A worn switch block has to come off its mounting rail with just a screwdriver, and this sprung slide is what lets go. Measure down from the rail's lower edge, and back from the block's rear face, in mm. The rail's lip is 1 thick. The block has two grooves, 14.8 apart over their outer sides and 2.5 deep. Lips 10.4 apart close them from behind, starting 2.5 from the rail. A post 3.4 wide stands at 14.5 to 17 and is 3.7 deep. Between post and latch goes a spring, 3.5 outside, 13 free and 11 fitted, of 1.6 N/mm. The latch should hold at least 1.5 behind the lip, snap over it when the block is pushed on from the front, and not fall out off the rail. The block's deck overhangs to 32.1, and the screwdriver comes past it from the front. We build 50,000 a year, for use at up to 70 °C.

The latch slides in grooves and snaps into place, so it is moulded in acetal, which slides well and flexes without breaking.

Its nose reaches 1.8 mm behind the rail's lip. A bevel on the nose, 2.3 mm over 3.2 mm, lets the rail push it back as the block goes on. Two wings, 14 mm across, run in the grooves; behind them the latch narrows to 10 mm to pass between the lips. The nose keeps the full width and meets the lips after 2.5 mm of pull, 0.7 mm more than it needs to let go.

The spring lies in a channel 3.9 mm wide. It presses with 2 × 1.6 = 3.2 N, and with 7.2 N at full pull. A barb on the 1.5 mm thick tail catches 0.5 mm behind the post, so the spring can't push the latch out.

The tail reaches 39 mm below the rail's edge. That puts its 6 × 2 mm screwdriver slot at 35.5 mm, just clear of the deck.

The model, in build123d:

```python
"""Rail latch. Sprung slide behind the block; y points up from the rail's lower edge, z forward from the block's rear face."""

from collections import namedtuple
from build123d import *

DRAFT = 0.5
PLAY = 0.2
THIN = 2
CUT, SIDES = Mode.SUBTRACT, (1, -1)
RAIL_W = 35
FOOT_W = 35.4
HOOK_SLOT = 1.4
HOOK_REACH = 1.8
LATCH_W = 10
LATCH_WING = 14
LATCH_H = 5.4
LATCH_FLOOR = 1.5
LATCH_BODY = 11.5
LATCH_L = 39
LATCH_SEAT = 3.5
LATCH_POST = (3.4, 2.5)
LATCH_EYE = (6, 2)
LATCH_EYE_Y = -35.5
Spring = namedtuple("Spring", "wire outside coils free fitted")
LATCH_SPRING = Spring(0.45, 3.5, 9, 13, 11)
BARB = 0.5


def level(z):
    return Plane.XY.offset(z)


def drafted(amount, angle=DRAFT, mode=Mode.ADD, axis=Axis.Z):
    """Extrudes the last sketch with draft: it narrows away from the sketch."""
    prisms = extrude(amount=amount, dir=axis.direction, mode=Mode.PRIVATE).solids()
    root = Plane(prisms[0].faces().sort_by(axis, reverse=amount < 0)[0])
    add([prism.draft(prism.faces().filter_by(axis, reverse=True), root, -angle) for prism in prisms], mode=mode)


floor, barb = LATCH_FLOOR - LATCH_H, -LATCH_SEAT - LATCH_SPRING.fitted - LATCH_POST[1]
wing, back = -PLAY - THIN, RAIL_W - FOOT_W
with BuildPart() as p:
    with BuildSketch(Plane.YZ):
        Polygon((-LATCH_L, -LATCH_H), (-0.5, -LATCH_H), (HOOK_REACH, wing), (HOOK_REACH, -HOOK_SLOT), (back, -HOOK_SLOT), (back, -PLAY),
                (-LATCH_BODY, -PLAY), (-LATCH_BODY - PLAY, floor), (-LATCH_L, floor), align=None)
    extrude(amount=LATCH_WING / 2, both=True)
    with BuildSketch(level(wing)), Locations([(side * LATCH_W, 0) for side in SIDES]):  # room for the guides' lips
        Rectangle(LATCH_W, 2 * LATCH_L, align=(Align.CENTER, Align.MAX))
    drafted(-LATCH_H, -DRAFT, CUT)
    with BuildSketch(), Locations((0, -LATCH_SEAT)):
        Rectangle(LATCH_SPRING.outside + 2 * PLAY, LATCH_L, align=(Align.CENTER, Align.MAX))
    drafted(floor, mode=CUT)
    with BuildSketch(Plane.YZ):  # snaps behind the post
        Polygon((barb - 2, floor), (barb, floor), (barb, floor + PLAY + BARB), align=None)
    extrude(amount=LATCH_POST[0] / 2, both=True)
    with BuildSketch(level(floor)), Locations((0, LATCH_EYE_Y)):  # for a screwdriver
        SlotOverall(*LATCH_EYE)
    extrude(amount=-LATCH_FLOOR, mode=CUT)

result = p.part
```
